A calibrated 3D scanner must come off a robot's tool flange and go back to the same place, without being opened. Design the piece between them, for 50 robots a year with one each.

The datum is the flange's face and axis. The flange is to ISO 9409-1-50-4-M6: four M6 threads on a 50 mm circle at 45°, a 31.5 mm recess 6 mm deep, and a 6 mm dowel on the 50 mm circle at 0°. Its body is 72 mm across.

The scanner's underside has a recess 96 mm wide and 6 mm deep, from x = −104 to 48. In the recess floor are four M4 threads on an 84 mm circle, at ±60° and ±164°, and two holes for 4 mm pins on an 80 mm circle, at ±90°.

The scanner may weigh 5 kg with its centre of mass 50 mm out. The wrist can twist it with 35 N m.

Two separate joints solve it: the adapter stays on the flange, and only the scanner comes off. The M4 heads sit at a radius of 42 mm, outside the 72 mm flange body, so they are undone from the arm's side with the scanner closed.

It is a disc, turned from 6061 with its pilot in one piece, drilled and reamed in a jig and anodised. The 31.46 mm pilot, 4 mm high, centres it in the flange.

At 94 mm across, the disc covers the M4 circle and leaves 1 mm to the recess wall, so only the two pins locate the scanner. At 35 N m each pin carries 35 / 0.08 = 440 N, which over 4 mm of length is 27 MPa on the aluminium.

Six millimetres of thickness let the flange's M6 screws sink fully, so that the scanner's floor lies flat on the disc.

The model, in CadQuery:

```python
"""Scanner adapter."""

import math
import cadquery as cq

LINK_PIN = 4
TOOL_PCD = 50
TOOL_RECESS = 31.5
TOOL_PIN = 6
PILOT_H = 4
ADAPTER_D, ADAPTER_BORE, ADAPTER_T, ADAPTER_PCD, ADAPTER_ANGLES = 94, 24, 6, 84, (60, 164, -164, -60)  # the scanner comes off it closed
CLEAR = {2: 2.4, 3: 3.4, 4: 4.5, 5: 5.5, 6: 6.6, 8: 9}
SUNK_HEAD = 2.24  # ISO 10642 head, in diameters
SLIDE_FIT = 0.04
DOWEL_FIT = 0.02


def polar(radius, angle):
    return radius * math.cos(math.radians(angle)), radius * math.sin(math.radians(angle))


adapter = (  # ISO 9409-1-50-4-M6
    cq.Workplane("XY")
    .circle(ADAPTER_D / 2)
    .extrude(ADAPTER_T)
    .edges("%CIRCLE")
    .chamfer(0.5)
    .faces("<Z")
    .workplane()
    .circle((TOOL_RECESS - SLIDE_FIT) / 2)
    .extrude(PILOT_H)
    .faces("<Z")
    .edges()
    .chamfer(0.3)
    .faces(">Z")
    .workplane()
    .hole(ADAPTER_BORE)
    .faces(">Z")
    .workplane()
    .polarArray(TOOL_PCD / 2, 45, 360, 4)
    .cskHole(CLEAR[6], SUNK_HEAD * 6 + 2 * 0.2, 90)
    .faces(">Z")
    .workplane()
    .pushPoints([(TOOL_PCD / 2, 0)])
    .hole(TOOL_PIN + SLIDE_FIT)
    .faces(">Z")
    .workplane()
    .pushPoints([polar(ADAPTER_PCD / 2, angle) for angle in ADAPTER_ANGLES])
    .hole(CLEAR[4])
    .faces(">Z")
    .workplane()
    .polarArray((ADAPTER_PCD - 4) / 2, 90, 360, 2)
    .hole(LINK_PIN - DOWEL_FIT)
)

result = adapter
```
